The front bearing of a motor must not move along its shaft. I need the piece that holds its outer ring from behind.

Datum is the ring's rear face, distances rearward. The ring is 62 mm outside, and its end face runs from 52.4 to 60.8 mm across. The inner ring, 40 mm across, and a shaft collar of 36 mm turn inside it at 3,000 rpm and must not be touched.

The bearing sits in an aluminium hub 82 mm across. The hub's end lies 0.2 mm ahead of the datum and has four M4 threads, 9 deep, on a 71 mm circle on the diagonals. Windings begin 7.5 mm behind the datum.

A push on the shaft loads the piece with up to 180 N. It runs dry inside the closed motor, and 1,000 are needed each year.

The job is a flat ring with four holes, so it is laser cut from 3 mm S355, tumbled and zinc plated.

The bore is 55 mm. It covers the ring's face from 55 to 60.8 mm and stays more than 7 mm clear of the inner ring all round. The outside matches the hub at 82 mm, which leaves 3.25 mm of metal outside each 4.5 mm hole.

Because the hub ends 0.2 mm short, the screws pull the plate onto the bearing ring and not onto the hub. The axial load is 45 N a screw, which is small for M4.

Three millimetres of plate and button heads 2.2 mm high take 5.2 of the 7.5 mm in front of the windings. Heads 4 mm high would leave only 0.5 mm.

The model, in build123d:

```python
"""Bearing clamp plate."""

import math
from build123d import *

CORNERS = (45, 135, 225, 315)
CLEAR = {4: 4.5, 5: 5.5}
FRONT_ABUTMENT_D = 55
HUB_D = 82
CLAMP_T, CLAMP_CIRCLE = 3, 71


def polar(radius, angle):
    return radius * math.cos(math.radians(angle)), radius * math.sin(math.radians(angle))


def on_circle(diameter, angles):
    return [polar(diameter / 2, a) for a in angles]


with BuildPart() as plate:
    with BuildSketch():
        Circle(HUB_D / 2)
        Circle(FRONT_ABUTMENT_D / 2, mode=Mode.SUBTRACT)
        with Locations(*on_circle(CLAMP_CIRCLE, CORNERS)):
            Circle(CLEAR[4] / 2, mode=Mode.SUBTRACT)
    extrude(amount=CLAMP_T)

result = plate.part
```
